To zero a robot's forearm axis, a probe pushes this pin into a notch in the turning wrist. A spring draws it back.

- Guide: a bore of 4 mm, from 0 to 10 mm below the cartridge's seat, which is the datum. The cartridge ends 22 mm above it.
- Notch: 17.5 mm below the seat; a 90° cone 6 mm wide, with a 2 mm hole in its bottom.
- At rest the tip keeps 1.5 mm off the notched rim. A stroke of 4 mm must seat it without play.
- The probe pushes until the pin is flush with the cartridge.
- Spring: bears upward on a clip at +17 mm. A second clip stops the return, under the guide at −10.
- Clips: DIN 6799, size 3.2, 0.6 mm thick.
- It must not wear or rust. 1,000 a year.

The resting gap puts the tip at 17.5 − 1.5 = 16 mm below the seat, and the 4 mm stroke puts the top at 22 + 4 = 26 above it. The pin is therefore 42 mm long. I turn it from stainless 420, which can be hardened, and grind it to 3.96 mm, so that it slides with 0.04 mm of play and hardly tilts.

The point has the notch's own angle of 90°, so it seats on its flanks and not on an edge. It is blunted to 1 mm. When the tip is 2.5 mm deep the flanks meet, and the blunt end stands free in the notch's 2 mm hole. A sharp point would chip and shift the reading.

Two grooves of 3.2 mm diameter, 0.7 wide, take the clips: one from +17 up, the other just below −10. The top edge is chamfered where the probe pushes.

The model, in CadQuery:

```python
"""Short gauge pin."""

import cadquery as cq

FIT = 0.04

GAUGE_STUD = 10
GAUGE_BORE = 4
GAUGE_TOP = 26
SHORT_REACH = 16
GAUGE_SPRING_FITTED = 17
E_CLIP_GROOVE, E_CLIP_SLOT = 3.2, 0.7  # DIN 6799

GAUGE_GROOVES = (-GAUGE_STUD - E_CLIP_SLOT, GAUGE_SPRING_FITTED)

d = GAUGE_BORE - FIT
outside = [(1, -SHORT_REACH), (d, (d - 1) / 2 - SHORT_REACH), (d, GAUGE_TOP - 0.5), (d - 1, GAUGE_TOP)]

part = (
    cq.Workplane("XZ")
    .polyline([(0, -SHORT_REACH), *[(across / 2, z) for across, z in outside], (0, GAUGE_TOP)])
    .close()
    .revolve(360, (0, 0), (0, 1))
)

# circlip grooves
for z in GAUGE_GROOVES:
    part = part.cut(
        cq.Workplane("XY", origin=(0, 0, z))
        .circle(GAUGE_BORE)
        .circle(E_CLIP_GROOVE / 2)
        .extrude(E_CLIP_SLOT)
    )

result = part
```
